This arm holds two probes against the inner face of a wheel rim and swings with a neighbouring probe wing. Datum: its pivot, with x along the arm and y up.

- Pivot: a pressed-in hub with a 42 mm seat, 12 mm long, at (0, 0).
- The wing's rod takes the arm along at (420, 0), through a pressed bush with a 28 mm seat.
- Two probe hangers, 56 mm wide, bolt to one face with M5 screws 30 mm apart, centred at x 120 and 300, y -45. Their tops reach y -30.
- A cable arch stands on the top edge at y 28, with M4 screws at x 70 and 360.

Each probe pushes back with 20 N at y -174. Wet. Twelve a year, four per machine.

All the joints lie in one plane, so the arm is a flat plate. Aluminium 6061-T6 keeps the swinging weight down. The 12 mm thickness matches the hub's seat and leaves room for M4 threads in the top edge.

The top edge runs straight at y 28 for the cable arch. The ends are 56 mm high, which leaves 7 mm round the 42 mm bore and 14 mm round the 28 mm bore. Between x 85 and 335 the plate drops to y -60, to give the hangers 30 mm of backing round their screws. A 50 mm hole in the middle takes out weight and leaves 19 mm above and below.

The probes' 40 N, acting 174 mm below the pivot line, twist the plate with only 7 N m.

The outline is laser-cut with 10 mm corners. Both seats are then bored and chamfered for pressing, because a cut edge isn't true enough. Anodising comes last.

The model, in CadQuery:

```python
"""Face arm."""

import cadquery as cq

PITCH = {4: 0.7, 5: 0.8, 6: 1, 8: 1.25, 10: 1.5, 12: 1.75, 16: 2, 24: 3}
CLEAR = {4: 4.5, 5: 5.5, 6: 6.6, 8: 9, 10: 11, 12: 13.5, 16: 17.5, 20: 22}
LEAD = 0.5
CLUSTER = 210
WING_ROD_S = 420
ARM_T = 12
BUSH = (28, 11.5, 35, 1.5)
ARM_HUB = (42, 46, 66)
HANGER_SCREWS = 30
HANGER_V = -45
FACE_S = 90
ARCH_S, ARCH_SPAN, ARM_TOP = 215, 290, 28
BOTH = (-1, 1)


def pair(a, x=0, y=0):
    return [(x + i * a / 2, y) for i in BOTH]


def tapped(plane, points, m, depth):
    """Blind threads; the core hole goes three pitches deeper."""
    thread = plane.pushPoints(points).circle(m / 2).extrude(depth)
    core = plane.pushPoints(points).circle((m - PITCH[m]) / 2).extrude(depth + 3 * PITCH[m])
    return thread.union(core)


tip, low = WING_ROD_S + ARM_TOP, HANGER_V - 15
screws = [point for k in BOTH for point in pair(HANGER_SCREWS, CLUSTER + k * FACE_S, HANGER_V)]
corners = [(-ARM_TOP, ARM_TOP), (tip, ARM_TOP), (tip, -ARM_TOP), (CLUSTER + FACE_S + 35, low), (85, low), (-ARM_TOP, -ARM_TOP)]

arm = (
    cq.Workplane("XY")
    .polyline(corners)
    .close()
    .extrude(ARM_T / 2, both=True)
    .edges("|Z")
    .fillet(10)
    .faces(">Z")
    .workplane(origin=(0, 0, 0))
    .pushPoints([(0, 0)])
    .hole(ARM_HUB[0])
    .pushPoints([(WING_ROD_S, 0)])
    .hole(BUSH[0])
    # Chamfers both mouths of these bores.
    .edges("%CIRCLE")
    .filter(lambda e: e.IsClosed())
    .chamfer(LEAD)
    .pushPoints(screws)
    .hole(CLEAR[5])
    .pushPoints([(CLUSTER, -16)])
    .hole(50)
)

top = cq.Workplane("XZ", origin=(0, ARM_TOP, 0))
arm = arm.cut(tapped(top, pair(ARCH_SPAN, ARCH_S), 4, 9))

result = arm
```
